Users pull the cloth pads off a window robot to wash them, so each cloth sits on a ring that goes on and off a driven wheel by hand. With the glass at z = 0, the wheel's flat foot stands at z = 5. Its rim widens from 58 mm radius there to 60 mm at z = 9.5 and ends at 59.9 mm, z = 12. Outside it 36 dogs, 4.5 mm wide and pointed downward, reach 61.8 mm radius. The cloth is a 3 mm bonnet with an elastic hem; its pocket has 69.5 mm radius and reaches z = 12. The housing above starts at z = 18. The pad is pressed on the glass with 36 N and turned with 1.4 N·m, wet; 100,000 rings a year.

The ring must snap on hundreds of times while wet, which suits acetal.

Its tread lies from z = 3 to 5, between cloth and wheel, and a 2 mm wall rises to z = 12. The outer radius of 70.9 mm stretches the cloth by 2 %, so it lies without folds.

Six hooks, 1.1 mm thick, stand between the dogs. Their barbs catch over the rim with a 45° ramp, so a straight pull frees them. Passing the rim bends a hook by 0.65 mm over 7.5 mm, a strain of 1.5 x 1.1 x 0.65 / 7.5² = 1.9 %. The hooks are pointed and narrow upward, to find the gaps at almost any angle, and each then carries about 4 N of drive. The points of hooks and dogs both end in flats 0.6 mm wide, so over 1.2 mm of each 10.6 mm pitch, about one try in nine, they meet head-on and the ring needs a slight turn by hand. The hooks end at z = 15.4, clear of the housing.

Windows through the tread let the mould form the barbs without slides. Below, 24 studs, 1 mm high, bite into the cloth's back and pass on about 0.9 N each.

The model, in FreeCAD:

```python
"""Cloth ring."""

import math
import FreeCAD as App
import Part
from FreeCAD import Vector

WALL = 2
SHUT_OFF = 3.5  # lean of openings where the halves of a mould meet
PAD_R = 72.5
CLOTH_T = 3
CLOTH_H = 15
STRETCH = 1.4
RING_IN_R, RING_CORNER, RING_LEAN = 55, 3, 0.3
HOOKS, HOOK_W, HOOK_T, BARB, BARB_H, HOOK_PLAY = 6, 6, 1.1, 0.55, 2.8, 0.15
STUDS, STUD_D, STUD_H, STUD_R = 24, 2, 1, 64.5
WHEEL_R = 60
RIM_TOP = 12
POINT_LAND = 0.6
TREAD_Z, POCKET_R, RING_TOP = CLOTH_T + WALL, PAD_R - CLOTH_T, CLOTH_H - CLOTH_T
RING_R = POCKET_R + STRETCH
RIM_TOP_R = WHEEL_R - 0.1
AXIS = Vector(0, 0, 1)


def polygon(points):
    return Part.makePolygon(points + points[:1])


def oblong(x0, x1, y0, y1, z):
    return polygon([Vector(x0, y0, z), Vector(x1, y0, z), Vector(x1, y1, z), Vector(x0, y1, z)])


def lean(height, draft):
    return abs(height) * math.tan(math.radians(draft))


def boss(at, d, z0, z1, draft):
    """A round boss or core, d across at z0 and narrowing toward z1."""
    height = abs(z1 - z0)
    return Part.makeCone(d / 2, d / 2 - lean(height, draft), height, Vector(at[0], at[1], z0), Vector(0, 0, z1 - z0))


def turned(points):
    """A profile (r, z) revolved about z; a third number rounds that corner."""
    corners = [Vector(p[0], 0, p[1]) for p in points]
    bends = []
    for i, corner in enumerate(corners):
        if len(points[i]) == 3:
            radius = points[i][2]
            back = (corners[i - 1] - corner).normalize()
            ahead = (corners[(i + 1) % len(corners)] - corner).normalize()
            half = back.getAngle(ahead) / 2
            start = corner + back * (radius / math.tan(half))
            middle = corner + (back + ahead).normalize() * (radius / math.sin(half) - radius)
            end = corner + ahead * (radius / math.tan(half))
            bends.append((start, middle, end))
        else:
            bends.append((corner,))
    edges = []
    for i, bend in enumerate(bends):
        edges.append(Part.LineSegment(bends[i - 1][-1], bend[0]).toShape())
        if len(bend) == 3:
            edges.append(Part.Arc(*bend).toShape())
    return Part.Face(Part.Wire(edges)).revolve(Vector(0, 0, 0), AXIS, 360)


def polar(r, degrees):
    return r * math.cos(math.radians(degrees)), r * math.sin(math.radians(degrees))


def at_hook_places(shape):
    return [shape.rotated(Vector(0, 0, 0), AXIS, 360 * (k + 0.25) / HOOKS) for k in range(HOOKS)]


HOOK_R, CATCH_Z = WHEEL_R + HOOK_PLAY, RIM_TOP + BARB


def hook_window():
    """The way through the tread by which the mould reaches a barb; its sides lean with the hook's."""
    foot, half = lean(CATCH_Z - CLOTH_T, SHUT_OFF), HOOK_W / 2 - lean(CATCH_Z - TREAD_Z, SHUT_OFF)
    return Part.makeLoft([oblong(HOOK_R - 1.05 - grow, HOOK_R, -half - grow, half + grow, z)
                          for z, grow in ((CLOTH_T, foot), (CATCH_Z, 0))], True, True)


tip, neck, top = RIM_TOP_R - BARB, HOOK_R - 0.1, CATCH_Z + BARB_H
side = [(HOOK_W / 2, TREAD_Z), (HOOK_W / 2 - lean(CATCH_Z + 0.3 - TREAD_Z, SHUT_OFF), CATCH_Z + 0.3), (POINT_LAND / 2, top)]
# a 45 degree ramp holds the ring on the wheel's rim, and lets go at a pull; the hook's point finds a gap between the dogs
section = [(HOOK_R, TREAD_Z), (HOOK_R + HOOK_T, TREAD_Z), (HOOK_R + HOOK_T - 0.25, top), (HOOK_R + 0.3, top), (tip, CATCH_Z + 0.3), (tip, CATCH_Z),
           (neck, CATCH_Z - neck + tip)]
hook = Part.Face(polygon([Vector(x, -HOOK_W, z) for x, z in section])).extrude(Vector(0, 2 * HOOK_W, 0))
outline = side + [(-y, z) for y, z in side[::-1]]
hook = hook.common(Part.Face(polygon([Vector(0, y, z) for y, z in outline])).extrude(Vector(RING_R, 0, 0)))

ring = turned([(RING_IN_R, CLOTH_T), (RING_R - RING_LEAN, CLOTH_T, RING_CORNER), (RING_R, RING_TOP, 1), (RING_R - WALL, RING_TOP, 0.5),
               (RING_R - WALL - RING_LEAN, TREAD_Z, RING_CORNER - WALL), (RING_IN_R, TREAD_Z)])
ring = ring.cut(at_hook_places(hook_window()))
# studs that bite into the cloth's back and carry the torque
studs = [boss(polar(STUD_R, 360 * k / STUDS), STUD_D, CLOTH_T, CLOTH_T - STUD_H, 30) for k in range(STUDS)]
ring = ring.fuse(at_hook_places(hook) + studs).removeSplitter()

result = ring
Part.show(result)
```
